We need the pull-up bar for a gym rig. It runs level between two upright steel plates whose faces are 1,038 mm apart, and meets both at right angles.

A 150 kg user hangs from it by closed hands, so the grip must be round and 25 to 40 mm across. While swinging he adds 500 N sideways. Under his weight alone, at midspan, the bar may sag 6 mm at most. Expect sweat, chalk and about 100 loadings a day for ten years. The yearly number is 1,200.

The sag limit sizes this bar. I take round tube of 32 mm with a 4 mm wall and treat the ends as free to turn, which is the worst case: 1,500 × 1,038³ / (48 × 210,000 × 35,186) = 4.7 mm. A 28 mm tube of the same wall would sag 7.5 mm.

With the swing the pull is 1,581 N, and the stress is 1,581 × 1,038 / 4 / 2,199 = 187 MPa. S355 has nearly twice that yield and welds well.

The tube is sawn square to 1,038 mm and welded all round to both plates, which closes it. A 3 mm vent, underneath and 450 mm from midspan, lets the hot air out. Powder coat follows. The end welds have a finite life and need regular inspection.

CAD program (CadQuery, mm):

```python
"""End bar."""

import cadquery as cq

TUBE = 75
END_BAY = 1125
END_T = 6  # end plates, which take the grip bar's end moment across their thickness
BAR_D = 32
BAR_WALL = 4
VENT = 3  # lets the air out of a bar while it is welded shut
VENT_X = 450  # from midspan, underneath
END_L = END_BAY - TUBE - 2 * END_T
length = END_L

bar = (
    cq.Workplane("YZ")
    .workplane(offset=-length / 2)
    .circle(BAR_D / 2)
    .circle(BAR_D / 2 - BAR_WALL)
    .extrude(length)
)
vent = cq.Workplane("XY", origin=(VENT_X, 0, 0)).circle(VENT / 2).extrude(-BAR_D)

result = bar.cut(vent)
```
